- One of two floor beams under the empty-pallet store of a palletizer. Each carries an upright post.
- Datum: the front foot's axis at the beam's underside; distances run rearward.
- Levelling feet at 0 and 770 mm. Each M16 stud passes through a 75 x 50 mm threaded pad under the beam, its long side along the beam, and reaches 90 mm above the underside.
- The post stands on top from -45 to 195 mm and is 80 mm wide.
- Cross beams meet the inner side at 135 and 670 mm. Two outriggers under them reach forward below the pallet stack, stand on the floor 1160 mm ahead of the datum and keep the store from tipping.
- Load from the post: 2.3 kN down and 0.8 kNm tipping forward.
- Dry, dusty hall. 120 a year.

The feet settle the height of this beam. Their studs reach 90 mm inside, so an 80 mm tube with 77 mm under its top wall would foul them. A 100 mm tube with 3 mm walls leaves 97 mm.

The width is 80 mm, the same as the post, so the post's edges stand over the side walls. Mild steel box section suits welding to post, pads and cross beams.

The section modulus is about 31 cm³, so the 0.8 kNm tipping moment gives 26 MPa.

The tube is sawn square to 890 mm, 60 mm beyond each foot. The 75 mm pads end 22.5 mm short of the tube's ends, leaving room to weld around them. Two 20 mm holes in the bottom wall let the M16 studs through with 2 mm all round. The top wall stays whole under the post.

The model, in CadQuery:

```python
"""Magazine sill. Z runs rearward from the front end, 60 mm ahead of the front foot's axis; Y points up from mid-height, 50 mm above the underside."""

import cadquery as cq

MAG_BASE = (80, 100, 3)  # w, h, wall
MAG_BASE_Y = (690, 1580)
MAG_FEET = (750, 1520)

w, h, wall = MAG_BASE
length = MAG_BASE_Y[1] - MAG_BASE_Y[0]

bore = (
    cq.Workplane("XY")
    .rect(w - 2 * wall, h - 2 * wall)
    .extrude(length)
    .edges("|Z")
    .fillet(0.5 * wall)
)
bar = (
    cq.Workplane("XY")
    .rect(w, h)
    .extrude(length)
    .edges("|Z")
    .fillet(1.5 * wall)
    .cut(bore)
)

holes = (
    cq.Workplane("XZ", origin=(0, -h / 2, 0))
    .pushPoints([(0, y - MAG_BASE_Y[0]) for y in MAG_FEET])
    .circle(20 / 2)
    .extrude(-wall)
)

result = bar.cut(holes)
```
